A robot's elbow must be free to ±110° and then meet a stop. The moving half of that stop is yours.

Take the elbow axis and the underside of the reducer as datum. The reducer offers two of its M5 screw places, at radius 60 and 15° to either side of the middle, each with a counterbore 9.5 across and 5.5 deep. Beneath runs a curved groove in the fixed arm: mean radius 57, 20 wide, floor 13 below the datum. Rubber pads, 8 high from the floor, fill its round ends; their faces lie 134° to each side of the dog's middle at zero.

The drive can push with 200 N m. With that it needs up to 30° to brake the arm from its full 720° a second. After a crash the screws must still hold the reducer. The gap is open to mist. One per robot, 400 a year.

Pads at 134° and a free range of 110° allow a half width below 24°. I take 22°, so the dog lands at 112°. It follows the groove from radius 48 to 66 and is 12 high, with 1 mm of play at both sides and the floor.

The blow must not go through the screws. Two spigots, 9.4 across and 4 high, therefore sit in the reducer's counterbores. At radius 60 the force is 200 / 0.06 = 3.3 kN. A spigot has 45.6 mm² round its screw hole, so even one alone sees 73 MPa. That is light for quenched and tempered 42CrMo4.

But it is the drive's push alone. An arm at full speed brings up to 200 × 0.52 = 105 J. A pad gives at most 4.4 mm before the dog's corners meet the groove's round end, so the mean force is 105 / 0.0044 = 24 kN. One spigot then sees about 500 MPa, and this steel yields in shear at some 430 MPa. The stop alone does not outlast a crash at full speed, and the reducer's counterbores leave no room for thicker spigots. I therefore ask the drivers' designer to let the elbow reach 110° at no more than 180° a second, a quarter of its full speed. That limit is not set yet, and until it is, no arm may run with this stop. At 180° a second the arm has a sixteenth of the energy, 6.6 J, and brakes within 1.9°, short of the pads. If the drive pushes on instead, it adds 200 × 0.035 = 7 J on the 2° to the pad. The force then peaks at 2 × (13.6 / 0.0044 + 200 / 0.057) = 13 kN or more, for rubber stiffens as it gives. One spigot sees at least 290 MPa of its 430. Whether it bears the true peak is open: before the series, a first arm must be driven into both pads like this, and its spigots and screws checked. The limit of 180° a second must also hold when the mains fail and only the motor's shorted windings brake the arm. The drivers must therefore slow the elbow earlier than their own braking needs; how much earlier, a trial must show.

It is milled from flat bar in two set-ups and plated with 8 µm of zinc, for in mist blackened steel rusts once its oil is gone. The spigots keep 0.08 mm of play. Plating lets hydrogen into steel this strong, so within four hours the dog is baked at 200 °C, lest it turn brittle. The screw heads sink into 9 mm counterbores, 7.5 deep, clear of the groove's floor. They leave 1.5 mm of wall outward and 2.8 mm towards each end.

The part in CadQuery (millimetres):

```python
"""Stop dog. Its spigots sit in the counterbores of the reducer's flange and take the blow off the screws.

The elbow axis is x = y = 0 and the dog's middle lies on +y. z = 0 is the dog's underside; the reducer's underside is z = 12.
Sizes are those of the bare steel, before its 8 µm of zinc.
"""

import math
import cadquery as cq

NECK_FOOT = 435
CLEAR = {3: 3.4, 4: 4.5, 5: 5.5, 6: 6.6, 8: 9, 10: 11}


def circle_of(centre, diameter, count, start=0.0):
    """Places evenly spaced on a bolt circle."""
    turns = [math.radians(start + 360 * k / count) for k in range(count)]
    return [(centre[0] + diameter / 2 * math.cos(t), centre[1] + diameter / 2 * math.sin(t)) for t in turns]


def polar(centre, radius, bearing):
    return centre[0] + radius * math.cos(math.radians(bearing)), centre[1] + radius * math.sin(math.radians(bearing))


J2 = dict(case_pcd=120)
J2["case_screws"] = circle_of((0, 0), J2["case_pcd"], 12, 15)
STOP_TRACK_R = 57
STOP_TRACK_W = 20
STOP_TRACK_FLOOR = 422
DOG_BEARING, DOG_HALF, DOG_PLAY, DOG_SPIGOT, DOG_CBORE = 90, 22, 1, (9.4, 4), (9, 7.5)  # it hangs on two of the reducer's screws


def sector(inner, outer, bearing, half):
    """A part of a ring, so many degrees to each side of a bearing."""
    return (
        cq.Workplane("XY")
        .moveTo(*polar((0, 0), inner, bearing - half))
        .lineTo(*polar((0, 0), outer, bearing - half))
        .threePointArc(polar((0, 0), outer, bearing), polar((0, 0), outer, bearing + half))
        .lineTo(*polar((0, 0), inner, bearing + half))
        .threePointArc(polar((0, 0), inner, bearing), polar((0, 0), inner, bearing - half))
        .close()
    )


DOG_H, DOG_HOLES = NECK_FOOT - STOP_TRACK_FLOOR - DOG_PLAY, J2["case_screws"][2:4]


def dog_outline():
    inner, outer = (STOP_TRACK_R + side * (STOP_TRACK_W / 2 - DOG_PLAY) for side in (-1, 1))
    return sector(inner, outer, DOG_BEARING, DOG_HALF)


underside = cq.Workplane("XY").pushPoints(DOG_HOLES)
spigots = cq.Workplane("XY", origin=(0, 0, DOG_H)).pushPoints(DOG_HOLES).circle(DOG_SPIGOT[0] / 2).extrude(DOG_SPIGOT[1])

result = (
    dog_outline()
    .extrude(DOG_H)
    .union(spigots)
    .cut(underside.circle(CLEAR[5] / 2).extrude(DOG_H + DOG_SPIGOT[1] + 1))
    .cut(underside.circle(DOG_CBORE[0] / 2).extrude(DOG_CBORE[1]))
)
```
